Each lead of an electrophoresis cell ends in a plug for a standard 4 mm supply socket, 19 mm deep. Design the metal core of that plug, 2,000 a year. Behind the socket's face it sits in a moulded plastic body 8 mm in diameter and takes a soldered 0.75 mm² stranded conductor. In front, a four-leaf contact spring of 0.25 mm strip hangs from the tip by a 1 mm hole. From the socket's face, the underside of its crown is at 18.45 mm, and its leaf ends rest at 7.8 mm on a diameter of 3 mm. The leaves bow outward between and must be free to flex inward. Pulling the plug takes about 7 N, which must not draw the core out of the plastic. The current is 0.2 A.

Everything here is round, so the pin is turned from bar. Its tip is riveted over the spring, which calls for a ductile brass, C260, with nickel plating for lasting contact.

In front of the shoulder the pin is 19 mm long, the depth of the socket. A 3.9 mm collar guides it in the 4 mm bore. The shank then drops to 3 mm, where the leaf ends rest, and tapers to 2.4 mm so that the leaves can be pressed inward. A 0.9 mm spigot passes through the spring's hole and is headed to 2 mm.

The rear shank is 4.5 mm in diameter and 24 mm long, which leaves 1.75 mm of plastic round it. A groove 2 mm wide and 0.5 mm deep locks it against the pull. The conductor enters a solder cup of 1.6 mm bore and 4 mm depth, which ends where the groove begins, so the two do not thin the same wall.

The model, in build123d:

```python
"""Plug pin."""

from build123d import *

STANDING = (Align.CENTER, Align.CENTER, Align.MIN)
BANANA_L = 19
COLLAR_D, ROOT_D, WAIST_D, CROWN_Z, RIVET_D, RIVET_HEAD = 3.9, 3, 2.4, 18.45, 0.9, 2
LEAF_T = 0.25
STEM = [(COLLAR_D / 2, 6), (ROOT_D / 2, 6.75), (ROOT_D / 2, 8.2), (WAIST_D / 2, CROWN_Z - 0.2), (WAIST_D / 2 - 0.2, CROWN_Z), (RIVET_D / 2, CROWN_Z)]
BANANA = [*STEM, (RIVET_D / 2, CROWN_Z + LEAF_T), (RIVET_HEAD / 2, CROWN_Z + LEAF_T), (RIVET_HEAD / 2, BANANA_L)]
CUP_D = 1.6
CUP_L = 4
SHANK_D, SHANK_L, KEY_AT, KEY_W, KEY_DEPTH = 4.5, 24, 4, 2, 0.5


def turned(profile):
    """A solid about z, from its outline as (radius, z)."""
    with BuildPart() as part:
        with BuildSketch(Plane.XZ):
            Polygon((0, profile[0][1]), *profile, (0, profile[-1][1]), align=None)
        revolve(axis=Axis.Z)
    return part.part


def keyed(diameter, start):
    """The outline of a groove that locks a contact in its moulding."""
    r = diameter / 2
    return [(r, start), (r - KEY_DEPTH, start), (r - KEY_DEPTH, start + KEY_W), (r, start + KEY_W)]


banana = BANANA

with BuildPart() as pin:
    add(turned([(SHANK_D / 2, -SHANK_L), *keyed(SHANK_D, KEY_AT - SHANK_L), (SHANK_D / 2, 0), (COLLAR_D / 2, 0), *banana]))
    with Locations((0, 0, -SHANK_L)):
        Cylinder(CUP_D / 2, CUP_L, align=STANDING, mode=Mode.SUBTRACT)

result = pin.part
```
